If a robot axis runs past its range at full speed, a sacrificial stop must absorb the blow and spare the castings. It is replaced afterwards.

- Energy per blow: up to 3.4 kJ. The force must stay near 160 kN and may not rise sharply within the first 22 mm.
- It stands on a flat machined seat with an M10 thread 15 mm deep at its centre.
- The striker meets it 41 mm above that seat, nearly square.
- Room round the axis: 47 mm in diameter, up to the nearest casting. The seat is flat over 39 mm.
- It must not throw the arm back.
- A fitter must be able to change it with simple tools, in a place where no spanner fits round it.
- Four in each robot, 1,600 a year. Splashes and oil.

A spring or rubber block would give the energy back, so I let metal fold. A mild steel tube crushes in rings at a fairly even force, and 160 kN × 22 mm = 3.5 kJ covers the blow.

The cup is 35 mm across and 41 mm long, with a 25 mm bore 36 mm deep. That leaves a 5 mm wall to fold and a 5 mm floor. The wall's section is π × 30 × 5 = 471 mm², so 160 kN means 340 MPa, plausible for S235 while it folds. The figure is an estimate, and samples must be crushed before release.

The wall also swells as it folds. After 22 mm, its 471 × 36 = 17,000 mm³ of steel stand only 14 mm high, which round a 25 mm bore makes 46.5 mm across on average. That all but fills the 47 mm of room, and a fold that bulges further touches the casting, so the crushed samples must be measured across too.

Cup and M10 stud are turned from one bar. The stud is 12 mm long, with a relief under the shoulder so that the cup sits flat. A 4 mm cross hole near the rim takes a bar for tightening, and weakens the wall where the first fold should start.

That fold also crushes the hole, so by the hole alone a struck cup cannot be unscrewed: the bar no longer enters, and no spanner fits round it. The cup therefore has a 6 mm hexagon socket, 3 mm deep, in the middle of its floor, for a key that reaches in through the bore. The other 2 mm of floor must stay: the stud's relief is only 7.6 mm across, and a socket right through the floor would leave the stud hanging on a ring less than 1 mm thick. The crushed samples must show that the bore stays open for the key.

The part in OpenSCAD (millimetres):

```openscad
// Bumper.

$fn = 96;

pitch = 1.5;  // ISO 261 coarse, M10

// J1 and J2: about 160 kN over 22 mm
d = 35;
length = 41;
bore = 25;
deep = 36;
m = 10;
stud = 12;

stud_relief = 2.5;
key_socket = [6, 3];  // in the cup's floor, to unscrew it once it is crushed: across flats, depth
eye = 4;

eps = 0.01;

// From the stud's tip to its shoulder.
function stud_side() =
    let (r = m / 2, neck = m / 2 - 0.8 * pitch)
    [[r - 1, -stud], [r, 1 - stud], [r, -stud_relief], [neck, -stud_relief], [neck, 0]];

// Takes the bar that tightens the bumper, and starts its first fold.
module bumper_eye() {
    translate([0, 0, length - 8])
        rotate([0, 90, 0])
            cylinder(d = eye, h = d + 2 * eps, center = true);
}

// Sinks a hexagon socket from that level.
module key_socket(across, level, depth) {
    translate([0, 0, level - depth])
        cylinder(r = across / sqrt(3), h = depth + eps, $fn = 6);
}

difference() {
    rotate_extrude()
        polygon(concat(
            [[0, -stud]],
            stud_side(),
            [[d / 2, 0], [d / 2, length], [0, length]]
        ));
    translate([0, 0, length - deep])
        cylinder(d = bore, h = deep + eps);
    key_socket(key_socket[0], length - deep, key_socket[1]);
    bumper_eye();
}
```
